- Ties two parallel landing legs of a drone together, so that they keep their distance when one foot catches.
- Datum: midway between the legs, Y across from leg to leg, Z along them.
- Leg axes at Y ±67. A clamp ring of 12.5 mm radius sits on each.
- From each ring a pair of lugs, 8 mm wide together, reaches in to Y ±44. An M3 bolt crosses them at Y ±49, along X.
- The bolt has to squeeze the lugs directly: its 5.7 mm head bears on them, and its locknut on this part.
- Load: 100 N of push or pull along Y.
- Mud, water, knocks from stones.
- 600 a year.

Here the load is light and the ends decide the shape. I mill it from a 6061 bar, 12 mm thick, 18 mm high and 107 mm long, which leaves 1 mm to each clamp ring.

Each end has a slot 8.1 mm wide and 13.5 mm deep that takes the lugs and leaves walls of just under 2 mm. One wall has a 6.2 mm hole, so the bolt's head goes through and presses on the lug. The other has a 3.4 mm hole and carries the locknut. If the head sat on the near wall, the bolt would have to bend that wall before it gripped the leg.

Three windows of 8 x 19 mm take out metal between the ends, with 2 mm side walls left. At each end only the nut's wall carries the load, since the bolt's head stands free in its hole. About 28 mm² of that wall remains at the bolt, so 100 N gives 3.5 MPa. The wall lies 5 mm off the middle, which adds at worst 500 N mm of bending, or 54 MPa. Together that is just under 60 MPa, and 6061-T6 yields at about 240 MPa.

The part in OpenSCAD (millimetres):

```openscad
// Brace.

$fn = 96;

CLEAR_3 = 3.4;
LEG_Y = 67;
BRACE_H = 18;
BRACE_T = 12;
BRACE_SCREW = 18;
LEG_COLLAR_D = 25;
BRACE_HEAD_HOLE = 6.2;
BRACE_LUGS = BRACE_T - 4;
BRACE_END = LEG_Y - LEG_COLLAR_D / 2 - 1;

module rounded(x, y, r) {
    offset(r = r)
        square([x - 2 * r, y - 2 * r], center = true);
}

module drilled(at, d, depth) {
    translate(at)
        rotate([0, 90, 0])
            cylinder(d = d, h = depth);
}

difference() {
    linear_extrude(height = BRACE_H, center = true)
        difference() {
            square([BRACE_T, 2 * BRACE_END], center = true);
            for (y = [-27, 0, 27])
                translate([0, y])
                    rounded(BRACE_LUGS, 19, 3.5);
            for (side = [-1, 1])
                translate([0, side * BRACE_END])
                    rounded(BRACE_LUGS + 0.1, 27, 3.5);
        }
    for (side = [-1, 1]) {
        drilled([-BRACE_T, side * (LEG_Y - BRACE_SCREW), 0], CLEAR_3, 2 * BRACE_T);
        drilled([0, side * (LEG_Y - BRACE_SCREW), 0], BRACE_HEAD_HOLE, BRACE_T);  // the bolt's head passes, and bears on the collar
    }
}
```
